- Middle shaft of a two-stage spur gearbox in an oil bath. Datum: the case's joint plane, z along the shaft.
- Two ball bearings, 15 x 35 x 11 mm; their inner faces stand at z -29 and +29.
- It drives a gear of 86 teeth, module 1.5, at a centre distance of 77.25 mm. That gear's teeth lie from z -27 to -9.
- It is driven by a gear with a 17 mm bore, which sits from z 4 to 28 and is held by a 5 x 5 x 16 mm key centred at z 16. A shoulder at z 4 must stop it; a shim ring, 15 x 21 x 1 mm, fills the gap between it and the bearing at +29.
- Torque: 7.4 N m rated, 18.4 N m peak, both directions, at 650 rpm.
- 400 a year.

The centre distance leaves 17 teeth for the pinion, with a root diameter of 21.75 mm. A separate pinion on a 15 mm seat would keep barely 1 mm of steel over its keyway, so I cut the teeth into the shaft itself.

They run from z -28 to -8, 1 mm beyond the mating gear at each end. At peak the tooth force is 18.4 / 0.01275 = 1,440 N, about 180 MPa at the root. Case-hardened 16MnCr5 bears that and resists wear. Beside the teeth the shaft is 20 and 21 mm, below the root, so the hob runs out freely.

The 21 mm part ends at z 4 as the driven gear's shoulder. Its seat is 16.98 mm with a keyway 3 mm deep, and both bearing seats are 15.01, for a tight fit. The shaft is turned from each end, milled, hobbed and hardened; the three seats are ground last, which removes the distortion there.

The part in build123d (millimetres):

```python
"""Layshaft."""

from math import acos, cos, degrees, hypot, pi, radians, sin, tan
from build123d import *

UP = (Align.CENTER, Align.CENTER, Align.MIN)
SIDES = (-1, 1)  # the two flanks of a tooth
LAY_BEARING = (15, 35, 11)
FINAL_MODULE = 1.5
LAY_TEETH = 17
BACKLASH = 0.1
CASE_ROOM_Z = 29
LAY_END, LAY_PINION_Z, LAY_D = CASE_ROOM_Z + LAY_BEARING[2], (-28, -8), FINAL_MODULE * (LAY_TEETH + 2)
FIRST_Z = (4, 16)
FIRST_BORE = 17
LAY_KEY, LAY_KEY_Z, LAY_STEP_Z = (5, 16, 3, 2.3), 16, 26.5
LAY_OUT = [(15.01, -LAY_END, 0.8), (15.01, -CASE_ROOM_Z), (20, -CASE_ROOM_Z), (20, LAY_PINION_Z[0]), (LAY_D, LAY_PINION_Z[0], 0.5), (LAY_D, LAY_PINION_Z[1], 0.5),
           (21, LAY_PINION_Z[1]), (21, FIRST_Z[0], 0.3), (FIRST_BORE - 0.02, FIRST_Z[0]), (FIRST_BORE - 0.02, LAY_STEP_Z), (15.01, LAY_STEP_Z + 1), (15.01, LAY_END, 0.8)]


def polar(radius, angle, centre=(0, 0)):
    return centre[0] + radius * cos(radians(angle)), centre[1] + radius * sin(radians(angle))


def chamfered(points, inside=False):
    """A turned outline with its chamfers worked in, as (diameter, z)."""
    face = 100 if inside else -100
    path = [(points[0][0] + face, points[0][1]), *points, (points[-1][0] + face, points[-1][1])]
    out = []
    for before, here, after in zip(path, path[1:], path[2:]):
        for other in (before, after) if len(here) > 2 else (None,):
            share = here[2] / hypot((other[0] - here[0]) / 2, other[1] - here[1]) if other else 0
            point = tuple(round(a + share * (b - a), 3) for a, b in zip(here[:2], other or here))
            out += [point] * (point not in out[-1:])
    return out


def section(points):
    """A half section through the z axis from (diameter, z) corners."""
    with BuildSketch(Plane.XZ, mode=Mode.PRIVATE) as half:
        with BuildLine():
            Polyline(*[(d / 2, z) for d, z in points], close=True)
        make_face()
    return half.sketch


def turned(outside, inside=None):
    bore = chamfered(inside, True) if inside else [(0, outside[0][1]), (0, outside[-1][1])]
    return section(chamfered(outside) + bore[::-1])


def flank(module, teeth, thin, tip=1.0, root=1.25, pressure=20):
    """One side of an involute tooth, root to tip, as (radius, degrees from the tooth's middle)."""
    pitch = module * teeth / 2
    base, low, high = pitch * cos(radians(pressure)), pitch - root * module, pitch + tip * module
    involute = lambda r: tan(acos(min(base / r, 1))) - acos(min(base / r, 1))
    start = max(base, low)
    radii = [low] * (low < base) + [start + (high - start) * k for k in (0, 0.15, 0.4, 0.7, 1)]
    return [(r, degrees((pi * module / 2 - thin) / (2 * pitch) + involute(pitch) - involute(r))) for r in radii]


def toothed(side, teeth, z, turn=0):
    """The outline of a gear with that flank; one tooth points along x."""
    rising, falling = [[Vector(*polar(r, turn + way * a), z) for r, a in side] for way in SIDES]
    tooth = [Edge.make_spline(rising[-5:]), Edge.make_line(rising[-1], falling[-1]), Edge.make_spline(falling[-5:]), Edge.make_line(falling[0], rising[0].rotate(Axis.Z, 360 / teeth))]
    tooth += [Edge.make_line(*points[:2]) for points in (rising, falling) if len(side) > 5]
    return Face(Wire([edge.rotate(Axis.Z, 360 * k / teeth) for k in range(teeth) for edge in tooth]))


def tooth_gaps(module, teeth, span, thin=BACKLASH):
    """What the hob takes away between two heights."""
    with BuildPart(mode=Mode.PRIVATE) as gaps:
        with Locations((0, 0, span[0])):
            Cylinder(module * (teeth + 6) / 2, span[1] - span[0], align=UP)
        extrude(toothed(flank(module, teeth, thin, tip=1.1), teeth, span[0]), span[1] - span[0], dir=(0, 0, 1), mode=Mode.SUBTRACT)
    return gaps.part


def shaft_keyway(key, diameter, z):
    with BuildSketch(Plane(origin=(diameter / 2 - key[2], 0, z), x_dir=(0, 0, 1), z_dir=(1, 0, 0)), mode=Mode.PRIVATE) as way:
        SlotOverall(key[1], key[0])
    return way.sketch


with BuildPart() as shaft:
    revolve(turned(LAY_OUT), Axis.Z)
    add(tooth_gaps(FINAL_MODULE, LAY_TEETH, LAY_PINION_Z), mode=Mode.SUBTRACT)
    extrude(shaft_keyway(LAY_KEY, FIRST_BORE, LAY_KEY_Z), LAY_KEY[0], mode=Mode.SUBTRACT)

result = shaft.part
```
